When a vacuum pump stops, this part must rise against a flat seat with a 36 mm opening and seal it with a 38 × 2 mm O-ring against 1 bar; in service, incoming gas has to push it down at about 0.5 mbar. Below the seat, in a chamber 56 mm wide, stands a fixed guide post whose top face lies 14 mm down, with a 4.15 mm bore and a coil spring of 7.5 mm inside diameter round it. The spring pushes up with 0.17 N when the valve is shut; travel is 10 mm, ending on the post, and nothing may reach lower than 38 mm below the seat. The yearly number is 1,200.

Weight decides the material. In aluminium 6061 the plate is 10.6 g, and with its O-ring weighs 0.11 N. The spring's surplus of 0.06 N over the 40.5 mm sealing circle (1,288 mm²) gives about 0.5 mbar. The same shape in steel would weigh 0.30 N, and the spring could not close it.

It is turned in one piece: a disc 46 mm across and 2.5 mm thick, with a stem. The disc leaves 5 mm for gas all round. The face groove has a 38.5 mm inner diameter, which stretches the O-ring so that the stream cannot pull it out, and its 1.56 mm depth leaves the ring 0.44 mm proud.

A 7 mm peg, 1.5 mm high, centres the spring and lands on the post after 10 mm. The 3.9 mm stem reaches 24 mm below the disc: 12.5 mm is guided when shut, and its end lies 36.5 mm down when open.

The part in OpenSCAD (millimetres):

```openscad
// Valve plate.

$fn = 96;

VALVE_D = 46;
VALVE_T = 2.5;
VALVE_RING = [38, 2];
STEM_D = 4;
STEM_L = 24;
VALVE_GROOVE = [VALVE_RING[0] + 0.5, VALVE_RING[1]];  // stretches the ring, so that it stays on in the stream
GUIDE_HUB = 7;
SPRING_PEG_H = 1.5;  // centres the spring under the plate

// Inner and outer radius and depth of the face groove for an O-ring (bore, cord).
function groove(ring) = [ring[0] / 2, ring[0] / 2 + 1.35 * ring[1], 0.78 * ring[1]];

module turned(outline) {
    rotate_extrude()
        polygon(outline);
}

ring_groove = groove(VALVE_GROOVE);
inner = ring_groove[0];
outer = ring_groove[1];
deep = ring_groove[2];
r = STEM_D / 2 - 0.05;
peg = -VALVE_T - SPRING_PEG_H;
end = -VALVE_T - STEM_L;

turned([
    [0, 0], [inner, 0], [inner, -deep], [outer, -deep], [outer, 0], [VALVE_D / 2, 0], [VALVE_D / 2, -VALVE_T],
    [GUIDE_HUB / 2, -VALVE_T], [GUIDE_HUB / 2, peg], [r, peg], [r, end + 0.5], [r - 0.5, end], [0, end]
]);
```
